Two motors stick out sideways from a robot's shoulder, one on each side, each in a round housing. Each needs an end cover that carries its sockets and continues the housing's shape, with no edge for cables or clothing to catch on.

1. Interfaces, with height 0 at the joint and x, y from the motor's axis:
   - the housing is 326 mm across at the joint;
   - the cover stands on a land 205 mm in outside diameter; a 1.5 mm foam gasket outside it, on a face 1 mm lower, reaches to 320 mm;
   - four M6 threads on a 217 mm circle, at 45 degrees to x, begin 6 mm below the joint; screws are 55 mm long;
   - brake and resolver: 148 mm across, up to height 34, with 10 mm free above for leads;
   - sockets M25 x 1.5 at (72, -40) and M16 x 1.5 at (72, 40), collars 34 and 22 mm wide, threads 7 mm long.
2. Dust and oil mist outside.
3. Quantity: 3,000 a year.

The cover must be 326 mm wide at its joint, yet its contents need only the middle. So I make a rounded shoulder that rises from the housing's edge to a raised, flat-topped centre, 53 mm high: 34 mm of brake, 12 mm for leads and a 7 mm roof for the socket threads. Sand-cast A356 suits this shape; only the joint face, the rim of the foot and the holes are machined.

The shoulder's foot is as wide as the housing, 326 mm. At 320 mm, which would just cover the gasket, the housing would stand out 3 mm all round, an edge that can catch a cable or a sleeve. The foot is cast a little wider, and a cut round its rim brings it to size and breaks its lower edge by 0.8 mm.

The centre is a square of about 210 mm with 45 mm corners. The corners reach out over the screws on their 217 mm circle, while the flats need only about 6 mm of wall round the 198 mm room. The top still has space for both socket collars.

The shoulder would be thick metal, so a ring-shaped groove, 17 mm deep, hollows it from below, between the radii 120 and 144 mm at the joint. The screw heads are sunk 20 mm, which suits the 55 mm screws.

CAD program (OpenSCAD, mm):

```openscad
// Dome cap. The joint, which is height 0 in the brief, lies at z = 95 here.

$fn = 192;
eps = 0.01;
ARC_STEPS = 12;

STOCK = 3;  // left on cast faces that are machined
DRAFT = 1.5;
LEAST_DRAFT = 1;
EDGE = 6;
LEAD_IN = 0.8;
CLEAR = 6.6;
SINK = 11;

// the motor of axes 1 to 3
stator = 200;
brake_length = 34;
cap_circle = 217;
back = 95;

STATOR_RIM = 3;
CAP_ROOM = 12;
CAP_ROOF = 7;
CAP_GRIP = 33;  // under the screw heads
SOCKETS = [25, 16];  // thread
SOCKET_SPOTS = [[72, -40], [72, 40]];  // power, resolver
cap_top = back + brake_length + CAP_ROOM + CAP_ROOF;

DOME_END = 160;
DOME_POCKET = [117, 146];  // inner radius, outer radius
DOME_CAP_PAD = 204;
DOME_CAP_CORNER = 45;
DOME_CAP_SHOULDER = [134, 130];  // radius, z
DOME_CAP_GROOVE = 17;
DOME_CAP_FOOT = 326;  // as wide as the housing at the joint

function flat(p) = [p[0], p[1]];
function unit(v) = v / norm(v);

// The arc of radius r that rounds corner b between its neighbours a and c
function arc(a, b, c, r) =
    let (u = unit(a - b), v = unit(c - b),
         half = acos(u * v) / 2,
         centre = b + unit(u + v) * r / sin(half),
         from = b + u * r / tan(half) - centre,
         start = atan2(from[1], from[0]),
         sweep = (180 - 2 * half) * sign(u[1] * v[0] - u[0] * v[1]))
    [for (k = [0 : ARC_STEPS])
        centre + r * [cos(start + sweep * k / ARC_STEPS), sin(start + sweep * k / ARC_STEPS)]];

// A face from its corners, [u, v] or [u, v, radius]
module outline(corners) {
    n = len(corners);
    polygon([for (i = [0 : n - 1])
        each (len(corners[i]) > 2
            ? arc(flat(corners[(i + n - 1) % n]), flat(corners[i]), flat(corners[(i + 1) % n]), corners[i][2])
            : [corners[i]])]);
}

// A solid round z, from corners [radius, z] or [radius, z, corner radius]
module revolved(corners) {
    rotate_extrude() outline(corners);
}

// A cast disc that narrows upwards; its far edge is rounded
module drafted_disc(radius, height, edge, draft) {
    revolved([[0, 0], [radius, 0], [radius - height * tan(draft), height, edge], [0, height]]);
}

module cap_body() {
    spot = (DOME_CAP_PAD + EDGE) / 2 - DOME_CAP_CORNER;
    translate([0, 0, back - STOCK])
        hull()
            for (x = [-spot, spot], y = [-spot, spot])
                translate([x, y, 0])
                    drafted_disc(DOME_CAP_CORNER, cap_top - back + STOCK, EDGE, DRAFT);
}

module cap_room() {
    translate([0, 0, back - 2 * STOCK])
        drafted_disc(stator / 2 - 1, cap_top - CAP_ROOF - back + 2 * STOCK, 4, LEAST_DRAFT);
}

module dome_cap_body() {
    rim = back - STOCK;
    radius = DOME_CAP_SHOULDER[0];
    z = DOME_CAP_SHOULDER[1];
    revolved([
        [0, rim],
        [DOME_CAP_FOOT / 2 + STOCK, rim],
        [DOME_END - 4, rim + 14, 30],
        [radius, z, 40],
        [DOME_CAP_PAD / 2 - EDGE, z + EDGE],
        [0, z + EDGE]
    ]);
    cap_body();
}

module dome_cap_rooms() {
    rim = back - 2 * STOCK;
    floor_z = back + DOME_CAP_GROOVE;
    inner = DOME_POCKET[0];
    outer = DOME_POCKET[1];
    cap_room();
    revolved([[inner + 2, rim], [outer, rim], [outer - EDGE, floor_z, 4], [inner + 4, floor_z, 4]]);
}

module dome_cap_cuts() {
    face = DOME_END + 8;
    foot = DOME_CAP_FOOT / 2;
    grip_top = back + CAP_GRIP;

    // joint face
    translate([0, 0, back - STOCK - 1])
        difference() {
            cylinder(r = face, h = STOCK + 1);
            translate([0, 0, -1])
                cylinder(d = stator - 3 * STATOR_RIM, h = STOCK + 3);
        }

    // rim of the foot, whose lead-in breaks the lower edge
    revolved([
        [foot - LEAD_IN - eps, back - eps],
        [face, back - eps],
        [face, back + STOCK],
        [foot, back + STOCK],
        [foot, back + LEAD_IN]
    ]);

    for (angle = [45 : 90 : 315])
        rotate([0, 0, angle])
            translate([cap_circle / 2, 0, 0]) {
                // screw heads
                translate([0, 0, grip_top])
                    cylinder(d = SINK, h = cap_top - grip_top + 2);
                // screw holes
                translate([0, 0, back - 1])
                    cylinder(d = CLEAR, h = CAP_GRIP + 2);
            }

    // sockets
    for (i = [0, 1])
        translate([SOCKET_SPOTS[i][0], SOCKET_SPOTS[i][1], cap_top - CAP_ROOF - 3])
            cylinder(d = SOCKETS[i], h = CAP_ROOF + 5);
}

difference() {
    dome_cap_body();
    dome_cap_rooms();
    dome_cap_cuts();
}
```
